A hanging side brush of a car wash gantry may lean when it meets a car, and this part is the top of what swings: it sits on the brush's bearing housing and carries one half of the pivot. From the brush's axis, the housing has four M8 threads at 42.5 mm, two on each of two crossing centre lines, and a 33 mm shaft washer turns inside; two pivot lugs, 36 mm wide, are welded on along one centre line, 54 to 64 mm out on both sides; four rubber springs, 32 mm across with M8 studs, stand at 40 mm along both lines; and an M18 tilt switch with nuts 28 mm over corners must sit nearby. The brush weighs about 45 kg and leans with up to 250 N m, in spray; 600 parts are needed a year.

Everything stands on one level, so the part is a flat plate. S235 is laser cut, welds to the lugs and is galvanised with them.

- It is 10 mm thick. The pivot turns freely, so the springs take the 250 N m: the two on one side, 40 mm from the axis, push the plate down with up to 6.25 kN. The lugs hold it against that and the brush's weight, with 3.35 kN each, at 16.5 mm from the nearest housing screw. Over a lug's own 36 mm, less the 9 mm screw hole, that gives 55,000/(27 × 10²/6) = 122 N/mm², about half of what S235 yields at. The thickness keeps the lugs in line after welding and gives the spring studs a full M8 thread.
- A 45 mm hole clears the turning washer.
- The edges lie 70 mm from the axis, which leaves 6 mm outside the lugs for their welds.
- On one side the plate runs on to 100 mm. The tilt switch sits there at 84 mm, so its nuts clear the lug by 6 mm and still bear fully on the plate.
- The corners have a 12 mm radius.

The part in CadQuery (millimetres):

```python
"""Swing plate. About the brush's axis, under z = 0: it is screwed onto the hanger housing."""

import cadquery as cq

SWING_T = 10
SWING_PLATE = (-70, 70, -70, 100)
TILT_SWITCH_V = 84
SPRING_AT = 40
SENSOR_HOLE = 18.5
CLEARANCE = {3: 3.4, 4: 4.5, 4.2: 4.6, 4.8: 5.3, 5: 5.5, 6: 6.6, 8: 9, 10: 11, 12: 13.5, 20: 22}
CROSSWISE = [(42.5, 0), (0, 42.5), (-42.5, 0), (0, -42.5)]

u0, u1, v0, v1 = SWING_PLATE

plate = (
    cq.Workplane("XY")
    .center((u0 + u1) / 2, (v0 + v1) / 2)
    .rect(u1 - u0, v1 - v0)
    .extrude(-SWING_T)
    .edges("|Z")
    .fillet(12)
    .faces(">Z")
    .workplane(origin=(0, 0, 0))
    .pushPoints([(0, 0)])
    .hole(45)
    .pushPoints(CROSSWISE)
    .hole(CLEARANCE[8])
    .rarray(2 * SPRING_AT, 2 * SPRING_AT, 2, 2)
    .hole(8)
    .pushPoints([(0, TILT_SWITCH_V)])
    .hole(SENSOR_HOLE)
)

result = plate
```
